- Carries one motor of a racing quadcopter. Four are fitted at 90 degrees, and any arm must fit any corner.
- Datum: frame centre, x outward along the arm.
- Motor at x = 95: 28 mm across, M3 screws on circles of 16 to 19 mm, at 45 degrees to x. A clip under its shaft needs an 8 mm opening.
- Root: clamped between two flat plates that end at x = 27.5. M3 screws pass at (21.57, 0) and (14.32, −7.25); in the neighbouring corners the second is at +7.25.
- Neighbouring arms begin at the lines 45 degrees either side of x. Between arms, the plates' edges are arcs of 25 mm radius centred at (32.5, ±32.5).
- Load: 10 N up at the motor, with at most 0.3 mm of rise. Crashes are routine.
- Mass counts. 2,000 a year.

Stiffness for little mass decides the material: carbon plate, woven 0/90 and routed with its length along the fibres, at about 60 GPa.

With a 15 mm shank, 4 mm thickness gives 10 × 67.5³ / (3 × 60,000 × 80) = 0.21 mm of rise. At 3 mm it would be 0.51 mm. The arm weighs about 12 g.

The pad widens to 30 mm, just over the motor, and ends in a half circle. Four 3.2 mm slots cover both screw circles.

The root is a right-angled point that fills its quarter of the centre, short of the dividing lines by 0.05 mm. A knocked arm then bears on its neighbours as well as its screws. From there the edges follow the plates' 25 mm arcs into the shank, without a notch where the bending is greatest.

The outline is symmetrical and the plate flat, so turning the arm over moves the second screw hole to the other side. One shape fits every corner.

The part in CadQuery (millimetres):

```python
"""Arm. One shape for all four corners: neighbours lie the other way up."""

from math import cos, pi, sin, sqrt
import cadquery as cq

CLEAR = 3.2
DIAGONAL = 190
MOTOR_R = DIAGONAL / 2
ARM_T, SHANK_W, PAD_W = 4, 15, 30
FLARE_FROM, FLARE_TO, ARM_TIP = 73.5, 86.5, 110.5
FLARE_IN_R, FLARE_OUT_R = 25, 10
MOTOR_RELIEF = 8  # room for the clip on the motor's shaft
MOTOR_PATTERN = (16, 19)  # standard M3 pattern of 22xx motors
SEAM, SEAM_R = 0.1, 0.3  # neighbouring roots butt within the play of their screws; their rounded corners show as a seam
ROOT_NOSE_R = 2
WAIST_R = 25
WAIST_AT = (WAIST_R + SHANK_W / 2) * sqrt(2)
STACK = 30.5  # standard flight controller pattern
BOLT_Y = 5  # the arm bolts stand in line with the columns
QUARTERS = [(1, 1), (-1, 1), (-1, -1), (1, -1)]
COLUMNS = [(sx * STACK / 2, sy * STACK / 2) for sx, sy in QUARTERS]
BOLTS = [(sx * STACK / 2, sy * BOLT_Y) for sx, sy in QUARTERS]


def on_arm(x, y):
    """A place in the frame's first quarter, as (along, across) its arm."""
    return (x + y) / sqrt(2), (y - x) / sqrt(2)


def corners_at(body, x):
    return body.edges("|Z").filter(lambda e: abs(e.Center().x - x) < 1e-3)


nose = on_arm(SEAM / 2, SEAM / 2)
seam_end = on_arm(SEAM / 2, WAIST_AT - sqrt(WAIST_R**2 - (SEAM / 2) ** 2))
shank = (WAIST_AT / sqrt(2), SHANK_W / 2)
waist = (shank[0] - WAIST_R * sin(pi / 8), shank[1] + WAIST_R * (1 - cos(pi / 8)))
pad_end = (ARM_TIP - PAD_W / 2, PAD_W / 2)

arm = (
    cq.Workplane("XY")
    .moveTo(*nose)
    .lineTo(*seam_end)  # pointed root
    .threePointArc(waist, shank)
    .lineTo(FLARE_FROM, SHANK_W / 2)
    .lineTo(FLARE_TO, PAD_W / 2)
    .lineTo(*pad_end)
    .threePointArc((ARM_TIP, 0), (pad_end[0], -pad_end[1]))
    .lineTo(FLARE_TO, -PAD_W / 2)
    .lineTo(FLARE_FROM, -SHANK_W / 2)
    .lineTo(shank[0], -shank[1])
    .threePointArc((waist[0], -waist[1]), (seam_end[0], -seam_end[1]))
    .close()
    .extrude(ARM_T)
)
arm = corners_at(arm, FLARE_FROM).fillet(FLARE_IN_R)
arm = corners_at(arm, FLARE_TO).fillet(FLARE_OUT_R)
arm = corners_at(arm, nose[0]).fillet(ROOT_NOSE_R)
arm = corners_at(arm, seam_end[0]).fillet(SEAM_R)

motor_mount = (
    cq.Workplane("XY", origin=(MOTOR_R, 0, 0))
    .circle(MOTOR_RELIEF / 2)
    .polarArray(sum(MOTOR_PATTERN) / 4, 45, 360, 4)
    .slot2D((MOTOR_PATTERN[1] - MOTOR_PATTERN[0]) / 2 + CLEAR, CLEAR)
    .extrude(ARM_T)
)
screws = (
    cq.Workplane("XY")
    .pushPoints([on_arm(*COLUMNS[0]), on_arm(*BOLTS[0])])
    .circle(CLEAR / 2)
    .extrude(ARM_T)
)

result = arm.cut(motor_mount).cut(screws)
```
